The user lifts and seats our temperature probe by this part. It also sets how deep the probe hangs and joins the steel stem to the cable.

It rests on the flat top of the electrode holder, over a hole whose mouth is 5.4 mm wide. From that face upward:
- The 4 mm stem comes through the hole and ends 9 mm up.
- The cable's 6 mm moulded relief starts there, runs straight to 18.5 mm, then bends to the rear.

Two electrode plugs, 16.6 mm across, stand beside it with their axes 16.3 mm from the probe's axis.

The stem's tip must stay at its set depth, because it lands on the beaker's floor before the glass electrode can. A hand may press it down there with 8 N. Drips of potassium chloride solution and wiping with 70% ethanol are routine. Make 3,000 a year.

Depth is what matters here: if the stem slipped in the collar, the glass bulb would lose its guard. The stem is therefore glued in over 9 mm. The hand's 8 N on 3.14 x 4 x 9 = 113 mm² is only 0.07 MPa.

Salt drips call for stainless steel 316. A round part with stepped bores is quickly turned and drilled from bar, then polished for easy wiping.

The lower bore is 4.1 mm, which leaves 0.05 mm a side for adhesive. Above 9 mm it opens to 6.1 mm and takes 8.5 mm of the relief, which is potted in with adhesive, so a pull on the cable acts on the collar and not on the wires. The total height of 17.5 mm ends 1 mm below the relief's bend.

At 11 mm across it gives fingers something to hold and still clears the neighbouring plugs by about 2.5 mm. The foot bears on a ring about 2.3 mm wide round the hole's mouth. Outside edges have 0.5 mm chamfers.

The model, in OpenSCAD:

```openscad
// Probe collar.

$fn = 96;

probe_grip = 9;
ferrule_d = 11;
ferrule_h = 17.5;
ferrule_bores = [4.1, 6.1];
chamfer = 0.5;

r = ferrule_d / 2;
c = chamfer;
stem = ferrule_bores[0];
relief = ferrule_bores[1];

rotate_extrude()
    polygon([
        [stem / 2, 0],
        [r - c, 0],
        [r, c],
        [r, ferrule_h - c],
        [r - c, ferrule_h],
        [relief / 2, ferrule_h],
        [relief / 2, probe_grip],
        [stem / 2, probe_grip]
    ]);
```
